Eight pivots in one toy robot should share a single pin: 800,000 a year. In each, the pin is pressed by thumb into an ABS socket for a 3.6 mm peg, 4.5 mm deep, and another piece of ABS, acetal or polycarbonate swings on it in a 3.75 mm bore about 5.3 mm long. In four places the swinging piece lies under the pin's head; in the other four the socket does, and the swinging piece is a blind boss whose floor lies 10.4 mm from the head's seat. The head has a room 5.5 mm across and 1.7 mm deep. Side load reaches 15 N, slow and seldom, and the robot may get wet.

One pin has to press at its tip in some places and under its head in others, so the shank is a plain 3.6 mm across and 10 mm long: enough for socket and bore together, and 0.4 mm short of the blind floor.

The first 5.9 mm under the head are parallel, so a piece that turns there rocks less. Beyond that the shank tapers at 0.6 degrees, as the moulded holes do, and a 0.4 mm chamfer starts it in.

Taking 15 N at the middle of the bore, 2.75 mm from the socket, gives 41 N mm. On 3.6 mm (4.6 mm³) that is 9 MPa, fine for PA6. I choose PA6 because it differs from all three plastics that turn on it, which helps against squeak and wear.

The head, 5.2 mm across and 1.2 mm thick, fits its room. The pin is moulded lying down and gated on the head.

The model, in OpenSCAD:

```openscad
// Axle pin.

$fn = 96;

DRAFT = 0.6;
PIN = 3.6;
LINK_T = 4.5;
COLLAR_D = 5.2;
COLLAR_T = 1.2;
AXLE_PIN_L = 10;

function lean(length) = abs(length) * tan(DRAFT);

// The shank points to -z from the underside of the head, and tapers beyond its parallel length.
module headed_pin(d, head_d, parallel, length) {
    tip = d / 2 - lean(length - parallel);
    r = 0.3;
    rotate_extrude()
        polygon(concat(
            [
                [0, -length],
                [tip - 0.4, -length],
                [tip, 0.4 - length],
                [d / 2, -parallel],
                [d / 2, 0],
                [head_d / 2, 0]
            ],
            [for (a = [0 : 5 : 90]) [head_d / 2 - r + r * cos(a), COLLAR_T - r + r * sin(a)]],
            [[0, COLLAR_T]]
        ));
}

headed_pin(PIN, COLLAR_D, AXLE_PIN_L - LINK_T + 0.4, AXLE_PIN_L);
```
